A 9 kg battery in a mobile robot is held down by a steel strap across its top. This part fills the space between them, so that the battery doesn't rattle.

- Battery top: 170 mm wide and 250 mm long, with edges rounded by 4 mm.
- Strap: 60 mm wide, running along the 250 mm length. Its flat underside lies 3.5 mm above the battery, and it bends down just beyond each end with a 2 mm inner radius.
- The gap varies by 0.5 mm either way from battery to battery.
- Jolts press the battery upward with up to 150 N.
- It must stay with the strap when a dealer lifts that off.
- Indoor air, at times damp with the disinfectant mist that the robot sprays, since the base is open underneath. 500 a year.

The gap runs from 3 to 4 mm, so the part has to be soft and thicker than the widest gap. Foam of 5 mm is squeezed by 20 to 40 %, and by 30 % at the nominal 3.5 mm. It is soft closed-cell EPDM, because an open-cell foam would soak up the mist and hold it against the strap.

It is a plain rectangle, 56 × 220 mm, cut from self-adhesive sheet with a steel-rule die. The width leaves 2 mm of strap on each side, so a slightly crooked pad doesn't stick out. The length stops 15 mm short of each end of the battery, clear of the strap's bends and the rounded edges. Corners of 5 mm radius are less likely to peel than sharp ones.

The 150 N jolt spreads over 12,300 mm², which is only 12 kPa.

CAD program (FreeCAD, mm):

```python
"""Battery pad."""

import FreeCAD as App
import Part
from FreeCAD import Vector


BATTERY_L = 250
STRAP_W = 60
PAD_T = 5


def block(w, l, r, z0, z1):
    """A block with round corners."""
    body = Part.makeBox(w, l, z1 - z0, Vector(-w / 2, -l / 2, z0))
    corners = [e for e in body.Edges if abs(e.CenterOfMass.z - (z0 + z1) / 2) < 1e-6]
    return body.makeFillet(r, corners)


result = block(STRAP_W - 4, BATTERY_L - 30, 5, 0, PAD_T)
Part.show(result)
```
